- Closes the rear of a tilting camera housing and carries the camera board on soft mounts, so that board and cover go in together.
- Datum: the housing's tilt axis, along x at the origin; the lens looks toward -y, z is up.
- The housing ends at y = 14 mm. Its outline is 56 mm wide, from z = -22 to 24, with 10 mm corners.
- Two 2.2 mm tapping screws enter it at (x, z) = (22.5, 18.5) and (-22.5, -16.5).
- The board's rear face is at y = 3. Its four holes are at x = ±11, z = 7 and -15.
- Grommets of 5.5 mm diameter reach 3.5 mm behind the board. Tapping screws 2.2 × 13 come from the lens side, their heads at y = -0.1.
- One cable of three 1 mm cores leaves to the rear near z = 4.
- A rear wall and a roof stand 31.5 mm from the axis; the cover must clear both while it tilts from 20° up to 90° down.
- 60 a year, used outdoors, in rain too.

Carrying the camera on the cover means it can be screwed down on the bench, with the lens side open to the driver. The piece is a plate with four posts, sintered in PA12 so that the posts need no separate spacers.

The plate is 1 mm thick and follows the housing's outline. Its corners swing about 28 mm from the tilt axis, inside the 31.5 mm that is free. Each 5 mm post is 7.5 mm long and ends at y = 6.5, where the grommet starts. The 1.75 mm pilot holes stop at the plate, so the rear face stays closed behind the posts. A 13 mm screw bites for 6.4 mm, almost three times its diameter.

The two outer holes are 2.6 mm, clear of the screws. A 7 mm hole passes the cable with its plug. The three cores together are only 2.2 mm across, which would leave 2.4 mm open all round, and the hole faces up when the camera looks straight down. Water could then drip onto the board, so the gap is filled with silicone once the cable is in, between the cores too. It is a neutral-curing paste, since the kind that gives off acid attacks copper. This fixes the cable to the cover, but the board comes out with the cover, so the filling needn't be cut to reach the camera.

The model, in CadQuery:

```python
"""Camera back."""

import cadquery as cq

THIN_WALL = 1
SMALL_CLEAR = 2.6
SMALL_PILOT = 1.75
CAMERA_SIZE = (56, 46)
CAMERA_BACK = 14
CAMERA_MID = 1
LENS_Z = -4
CAMERA_BOARD_Y, CAMERA_HOLES, CAMERA_SCREWS = 3, 22, [(22.5, 18.5), (-22.5, -16.5)]
SIDES = (-1, 1)

DAMPERS = [(sx * CAMERA_HOLES / 2, sz * CAMERA_HOLES / 2 + LENS_Z) for sx in SIDES for sz in SIDES]

inside = cq.Workplane("XZ", origin=(0, CAMERA_BACK, 0))

back = (
    inside.center(0, CAMERA_MID)
    .rect(*CAMERA_SIZE)
    .extrude(-THIN_WALL)
    .edges("|Y")
    .fillet(10)
)

bosses = (
    inside.pushPoints(DAMPERS)
    .circle(5 / 2)
    .extrude(CAMERA_BACK - CAMERA_BOARD_Y - 3.5)
)
pilots = (
    inside.pushPoints(DAMPERS)
    .circle(SMALL_PILOT / 2)
    .extrude(CAMERA_BACK - CAMERA_BOARD_Y)
)

result = (
    back.union(bosses)
    .cut(pilots)
    .copyWorkplane(inside)
    .pushPoints(CAMERA_SCREWS)
    .hole(SMALL_CLEAR)
    .copyWorkplane(inside)
    .pushPoints([(0, 4)])
    .hole(7)  # passes the cable's plug, and is then filled with silicone round the cores
)
```
